- Needed: 240 a year, to roof a smoke duct under a laser cutting table and shut its front end.
- Datum: front end and underside of the duct's trough. The trough is 200 mm wide outside, has 2 mm walls that end 136 mm up, and is 4000 mm long. It comes in four lengths, with joints at 1040, 2080 and 3120 mm.
- Cross members of the frame pass over it. Their undersides are 138 mm up, they are 100 mm wide, and their middles lie at 0, 1040, 2080, 3120 and 3950 mm. The duct hangs from them.
- The rear end stays open for a hose connection.
- Suction inside is at most 2 kPa. Hot dust and sparks pass through.
- Up to 20 mm is free ahead of the trough.

Four trough lengths need one straight back to line them up, so the lid is a single strip, 4004 mm long and 200 mm wide. It fills the 2 mm between trough and cross members and is welded to both, so the duct needs no hangers.

Two millimetres of S235 is enough. At 2 kPa, a strip spanning 196 mm sees 0.002 x 196² / 8 = 9.6 N mm per mm of length, or 14 MPa.

The front could have a separate cover, but a flange bent down 138 mm from the same sheet saves a piece and a seam. The bend is only 200 mm long, so any brake makes it. The flange's outer face lies 4 mm ahead of the trough: the bend needs that room, and the lid's flat part starts just where the trough does. The 2 mm left behind the flange is closed by the weld. Laser-cut, bent once, and painted with the frame.

The model, in build123d:

```python
"""Duct lid, where it sits in the machine: y runs to the rear and z up, with the trough's front end at y = 380 and its underside at z = 302."""

import math
from build123d import *

SHEET = 2
FRAME_Y = (250, 4380)
TOP_CROSS = (100, 150, 10)
CROSS_Y, CROSS_TOP = (380, 1420, 2460, 3500, 4330), 590
HOPPER_Z = (302, 545)
DUCT_X = (550, 750)
DUCT_Z = (HOPPER_Z[0], CROSS_TOP - TOP_CROSS[1])
DUCT_FRONT = CROSS_Y[0]
DOWN = (0, 0, -1)


def tan(degrees):
    return math.tan(math.radians(degrees))


def run_along(axis, profile, low, high):
    """The faces of a bent profile that runs along "x", "y" or "z"."""
    point = {"x": lambda p, s: (s, p[0], p[1]), "y": lambda p, s: (p[0], s, p[1]), "z": lambda p, s: (p[0], p[1], s)}[axis]
    return [[point(p, low), point(p, high), point(q, high), point(q, low)] for p, q in zip(profile, profile[1:])]


def shifted(points, offsets, normal):
    """A polygon with each edge moved inward by its offset."""
    inward = [normal.cross((b - a).normalized()) for a, b in zip(points, points[1:] + points[:1])]
    corners = []
    for k, p in enumerate(points):
        m, n, a, b = inward[k - 1], inward[k], offsets[k - 1], offsets[k]
        c = m.dot(n)
        corners.append(p + m * ((a - b * c) / (1 - c * c)) + n * ((b - a * c) / (1 - c * c)))
    return corners


def folded(faces, t, inside, radii={}, beside=()):
    """Sheet metal from the outlines of its outer faces. Each face is bent off the first earlier one that shares an edge with it, at an inner radius
    of t or radii[its index]. Other shared edges, also those with the faces of pieces beside it, are left open for a corner weld."""
    faces = [[Vector(p) for p in face] for face in [*faces, *beside]]
    own = len(faces) - len(beside)
    turn = [sum((a.cross(b) for a, b in zip(f, f[1:] + f[:1])), Vector()).normalized() for f in faces]
    edges = [list(zip(f, f[1:] + f[:1])) for f in faces]
    out = {0: turn[0] if turn[0].dot(Vector(inside)) < 0 else -turn[0]}
    trim, bends = [[0] * len(f) for f in faces], []
    for j in range(1, len(faces)):
        for i in range(min(j, own)):
            for m, (a, b) in enumerate(edges[i]):
                for n, (c, d) in enumerate(edges[j]):
                    e = (b - a).normalized()
                    reach = sorted(((c - a).dot(e), (d - a).dot(e)))
                    if max((c - a).cross(e).length, (d - a).cross(e).length) > 1e-4 or min(reach[1], (b - a).length) - max(reach[0], 0) < 1:
                        continue
                    away, onward = -turn[i].cross(e), turn[j].cross((d - c).normalized())
                    angle = away.get_angle(onward)
                    if j < own and j not in out:
                        hinge, convex = away.cross(onward).normalized(), onward.dot(out[i]) < 0
                        skin = radii.get(j, t) + t * convex
                        out[j] = out[i].rotate(Axis((0, 0, 0), hinge), angle)
                        trim[i][m] = trim[j][n] = skin * tan(angle / 2)
                        bends.append((i, m, j, n, hinge, angle, out[i] * (-skin if convex else skin)))
                    else:
                        trim[i][m] = trim[j][n] = t * tan(angle / 2) + (0.15 if j < own else 0.03)
    flats = [shifted(faces[k], trim[k], turn[k]) for k in range(own)]
    with BuildPart(mode=Mode.PRIVATE) as sheet:
        solids = [Solid.extrude(Face(Wire.make_polygon(flat)), out[k] * -t) for k, flat in enumerate(flats)]
        for i, m, j, n, hinge, angle, to_centre in bends:
            a, b = flats[i][m], flats[i][(m + 1) % len(flats[i])]
            e = (b - a).normalized()
            reach = sorted((flats[j][k % len(flats[j])] - a).dot(e) for k in (n, n + 1))
            a, b = a + e * max(reach[0], 0), a + e * min(reach[1], (b - a).length)
            root = Face(Wire.make_polygon([a, b, b - out[i] * t, a - out[i] * t]))
            solids.append(Solid.revolve(root, angle, Axis(a + to_centre, hinge)))
        add(solids[0].fuse(*solids[1:], tol=1e-5))
    return sheet.part


with BuildPart() as lid:
    add(folded(run_along("x", [(FRAME_Y[1], DUCT_Z[1]), (DUCT_FRONT - 2 * SHEET, DUCT_Z[1]), (DUCT_FRONT - 2 * SHEET, DUCT_Z[0])], *DUCT_X), SHEET, DOWN))

result = lid.part
```
